The free end of a gimbal's camera cradle turns on this pivot, and the camera's leads pass through it. Measured outward from the outer face of the cradle's plastic cheek, the cheek is moulded round the pivot from −2.3 to 0 mm, and a 5 x 9 x 3 mm ball bearing, whose inner ring is 6.1 mm across, sits at 0.2 to 3.2 mm and is pressed toward the cheek with 3.5 N. A cable plug of 3 x 1 mm section has to pass end-on inside a sleeve of 0.08 mm wall, the leads bend sharply at the inner end, the bearing can load the pivot with 60 N sideways, and 6,000 pivots are needed each year.

What passes inside sets the bore: the plug is 3.16 mm across its corners, and 3.8 mm less the sleeve leaves 3.64 mm. The inner end flares by 0.6 mm, so that the leads don't bend over a sharp edge.

The journal is 4.99 mm and ends 0.3 mm beyond the bearing, with a tapered tip for assembly. A 6 mm shoulder, 0.2 mm high, bears on the inner ring only and keeps the bearing off the cheek.

In the plastic the pivot widens to a 7.5 mm head, 2.3 mm long. A groove 1 mm wide and 0.4 mm deep fills with plastic and holds the head against being pulled out. It can't keep a round head from turning, though, so the head has a straight knurl on both sides of the groove: 47 teeth of 0.5 mm pitch, 0.2 mm deep, with the plastic moulded in between them.

Strength doesn't decide the metal: 60 N x 1.5 mm / 8.1 mm³ is 11 MPa at the journal's root. I turn it from stainless steel 303, which cuts freely and needs no coating. Journal, head and bore come from one chucking, so they run true.

CAD program (build123d, mm):

```python
"""Idler pivot, along z. Heights count outward from the point where the gimbal's axes cross, so the cheek's outer face lies at z = 13.5; the shoulder bears on the idler bearing."""

from build123d import *

LEAD_IN = 0.3
BEARING_D = 5
BEARING_B = 3
SLIP = 0.01
SHAFT_BORE = 3.8
BORE_FLARE, BORE_CHAMFER, TIP_TAPER = 0.6, 0.2, 0.1
SHOULDER_D, IDLER_HEAD_D, KEY_GROOVE_W, KEY_GROOVE_DEPTH = 6, 7.5, 1, 0.4
KNURL_TEETH, KNURL_DEPTH = 47, 0.2  # 0.5 pitch round the head
PIVOT_X, IDLER_X = 11.2, 13.7  # where the idler's pivot and its bearing begin
PIVOT_TIP = 0.3  # beyond the bearing
IDLER_CHEEK_X = 13.5


def pivot_head(d, start, end):
    """The outline of a pivot's head, with the groove that keys it in the plastic."""
    low, high = (start + end - KEY_GROOVE_W) / 2, (start + end + KEY_GROOVE_W) / 2
    return [(d / 2, start), (d / 2, low), (d / 2 - KEY_GROOVE_DEPTH, low), (d / 2 - KEY_GROOVE_DEPTH, high), (d / 2, high), (d / 2, end)]


def journal(shoulder, end):
    """The outline of a bearing's journal from its shoulder, round its tapered tip and into the bore."""
    r, bore = (BEARING_D - SLIP) / 2, SHAFT_BORE / 2
    return [(r, shoulder), (r, end - LEAD_IN), (r - TIP_TAPER, end), (bore + BORE_CHAMFER, end), (bore, end - BORE_CHAMFER)]


head, bore = pivot_head(IDLER_HEAD_D, PIVOT_X, IDLER_CHEEK_X), SHAFT_BORE / 2
with BuildPart() as pivot:
    with BuildSketch(Plane.XZ):
        Polygon((bore + BORE_FLARE, PIVOT_X), *head, (SHOULDER_D / 2, IDLER_CHEEK_X), (SHOULDER_D / 2, IDLER_X), *journal(IDLER_X, IDLER_X + BEARING_B + PIVOT_TIP),
                (bore, PIVOT_X + BORE_FLARE), align=None)
    revolve(axis=Axis.Z)
    # straight knurl, which keeps the head from turning in the plastic
    with BuildSketch(Plane.XY.offset(PIVOT_X)):
        with PolarLocations(IDLER_HEAD_D / 2, KNURL_TEETH):
            RegularPolygon(KNURL_DEPTH, 4)
    extrude(amount=IDLER_CHEEK_X - PIVOT_X, mode=Mode.SUBTRACT)

result = pivot.part
```
